A press brake needs a lower beam that carries its table and takes 996 kN, spread over 3,048 mm, to two side plates. Heights are from the floor, and lengths from the machine's middle. The table is 130 mm wide, centred on the bend line, and sits at 815 mm; thirteen M12 screws hold it, 240 mm apart, the outer ones at ±1,440 mm. The side plates are 45 mm thick with inner faces at ±1,270 mm, and join the beam's rear face, 35 mm behind the bend line, from 25 to 800 mm up. Two feet, from 1,130 to 1,340 mm out, support it at 25 mm. A tool must reach a 20 mm shaft end behind it, 1,146 mm to the left and 650 mm up. Sag in bending may be 0.4 mm. We build 150 a year.

Sag decides the shape, so I use one deep plate on edge. Between the feet and the table there is room for 790 mm. At 70 mm thick, a load of 327 N/mm over the 2,585 mm between the side plates' middles gives about 0.31 mm of bending sag and 38 MPa. Shear adds about 0.07 mm in a beam this deep, so the whole sag stays just under 0.4 mm. Stiffness is the same in any steel, so weldable S235 does.

The plate is flame cut, then milled. Its upper part runs out to ±1,494 mm, because the outer table screws lie at ±1,440 mm; below 362 mm it ends at ±1,352 mm, just past the feet. The inner corners of this step have a 25 mm radius.

Thirteen M12 holes are tapped 24 mm deep in the top. A 38 mm hole gives the tool its way to the shaft, close to a support where bending is low. The straight outer edges get 1.5 mm chamfers, which clean up the flame cut. The top edges stay square, since the table covers them.

The model, in CadQuery:

```python
"""Bed."""

import cadquery as cq

BACK = (0, 1, 0)
PITCH = {2.5: 0.45, 3: 0.5, 4: 0.7, 5: 0.8, 6: 1, 8: 1.25, 10: 1.5, 12: 1.75, 16: 2, 20: 2.5, 24: 3, 30: 3.5}
PLUG_HOLE = 38
PLATE_CHAMFER = 1.5

FOOT_T = 25
BED_T, BED_TOP, BED_HALF, BED_NOTCH = 70, 815, 1494, (1352, 362)
HOLDERS = 12
HOLDER_PITCH = 240
TABLE_SCREW_X = [(k - HOLDERS / 2) * HOLDER_PITCH for k in range(HOLDERS + 1)]
SCREW_X = 1146
SCREW_Z = 650


def tapped(body, points, m, depth):
    """Blind tapped holes; the core drill goes three pitches further."""
    places = body.faces(">Z").workplane(origin=(0, 0, BED_TOP)).pushPoints(points)
    core = cq.Workplane("XY", origin=(0, 0, BED_TOP)).pushPoints(points)
    core = core.circle((m - PITCH[m]) / 2).extrude(-(depth + 3 * PITCH[m]))
    return places.hole(m, depth).cut(core)


def broken(body, edges, across, size):
    """Chamfers straight square edges from end to end. One of the two faces at each is square to across."""
    for edge in edges:
        start = edge.startPoint()
        plane = cq.Plane(origin=start, xDir=across, normal=edge.endPoint() - start)
        body = body.cut(cq.Workplane(plane).polygon(4, 2 * size).extrude(edge.Length()))
    return body


x, z = BED_NOTCH
half = [(x, FOOT_T), (x, z), (BED_HALF, z), (BED_HALF, BED_TOP)]
bed = (
    cq.Workplane("XZ")
    .polyline(half + [(-u, v) for u, v in half[::-1]])
    .close()
    .extrude(BED_T / 2, both=True)
)
bed = (
    bed.edges("|Y")
    .filter(lambda e: abs(abs(e.Center().x) - x) < 1 and abs(e.Center().z - z) < 1)
    .fillet(25)
)
bed = (
    bed.edges("|Y")
    .filter(lambda e: abs(abs(e.Center().x) - BED_HALF) < 1 and abs(e.Center().z - z) < 1)
    .fillet(35)
)

rim = bed.faces("|Y").edges("%LINE").filter(lambda e: e.Center().z < BED_TOP - 1)  # the table covers the top edges
bed = broken(bed, rim.vals(), BACK, PLATE_CHAMFER)

# lets a tool through to the shaft end behind the beam
bed = bed.faces("<Y").workplane(origin=(-SCREW_X, -BED_T / 2, SCREW_Z)).hole(PLUG_HOLE)
bed = tapped(bed, [(u, 0) for u in TABLE_SCREW_X], 12, 24)

result = bed
```
